Between neighbouring number drums of a pipette's counter sits a small gear that carries over one digit per turn and holds the upper drum still the rest of the time. Heights are from the lower drum's top face.
- Axle: fixed, Ø1.5 mm, 9.8 mm from the drums' axis.
- Lower drum: locking disc of 7.52 mm radius, height 0 to 0.9, with one 18° notch; at the notch, two carry teeth 18° apart, up to height 2.0.
- Upper drum: 20-tooth gear, module 0.7, 20° pressure angle, 7.5 mm tip radius, height 2.1 to 3.3, with a wider drum directly above.
- One lower turn must move the upper drum by 36°.
- Drums are of glass-filled plastic. A slip clutch limits their torque to about 60 N·mm (estimate).
- No lubrication; steam at 121 °C.
- Two per instrument, 40,000 a year.

The two carry teeth push the gear on by two teeth, and those must move the 20-tooth gear by two as well: 2/20 of a turn is the 36° wanted. With eight teeth that is a quarter turn, after which the gear stands as before.

It locks because its teeth are of two lengths. Four run the full 3.0 mm height, and two of them rest against the locking disc. The four between exist only in the upper 1.85 mm, above the disc. At full length, the one facing the drum would reach 9.8 − 3.5 = 6.3 mm from the drum's axis, into a disc of 7.52 mm radius.

Each tooth is 0.07 mm thinner than half the pitch, for backlash, and the bore is 1.62 mm on the 1.5 mm axle. A jammed drum loads a tooth with about 60 N·mm / 7 mm = 8.6 N.

PEEK resists steam and wears slowly against glass-filled plastic without grease. Injection moulding forms all the teeth in one cavity.

The model, in build123d:

```python
"""Pinion. z = 0 is its lower face, 0.1 mm above the lower drum's top face; +z points to the upper drum."""

from math import acos, cos, pi, radians, sin, tan
from build123d import *

MODULE = 0.7
PINION_TEETH = 8
BACKLASH = 0.07
GEAR_H = 1.2
LOCK_H = 0.9
CARRY_H = 1.1
RING_GAP = 0.1
AXLE_D = 1.5
LOW = (Align.CENTER, Align.CENTER, Align.MIN)


def tooth(teeth, tip_r):
    """One involute tooth along +x, down to the axis."""
    base = MODULE * teeth / 2 * cos(radians(20))

    def flank(r, side):
        roll = acos(min(base / r, 1))
        half = (pi / 2 - BACKLASH / MODULE) / teeth + tan(radians(20)) - radians(20) - tan(roll) + roll
        return r * cos(half), side * r * sin(half)

    with BuildSketch() as outline:
        with BuildLine():
            for side in (1, -1):
                Line((0, 0), flank(base, side))
                ThreePointArc(*[flank(r, side) for r in (base, (base + tip_r) / 2, tip_r)])
            ThreePointArc(flank(tip_r, 1), (tip_r, 0), flank(tip_r, -1))
        make_face()
    return outline.sketch


one, height = tooth(PINION_TEETH, MODULE * (PINION_TEETH / 2 + 1)), LOCK_H + CARRY_H + GEAR_H - 2 * RING_GAP
with BuildPart() as part:
    with BuildSketch():  # four long teeth ride on the locking disc
        Circle(MODULE * (PINION_TEETH / 2 - 1.25))
        with PolarLocations(0, PINION_TEETH // 2, 360 / PINION_TEETH):
            add(one)
    extrude(amount=height)
    with BuildSketch(Plane.XY.offset(height)):
        with PolarLocations(0, PINION_TEETH // 2):
            add(one)
    extrude(amount=LOCK_H + 0.25 - height)
    Cylinder(AXLE_D / 2 + 0.06, height, align=LOW, mode=Mode.SUBTRACT)

result = part.part
```
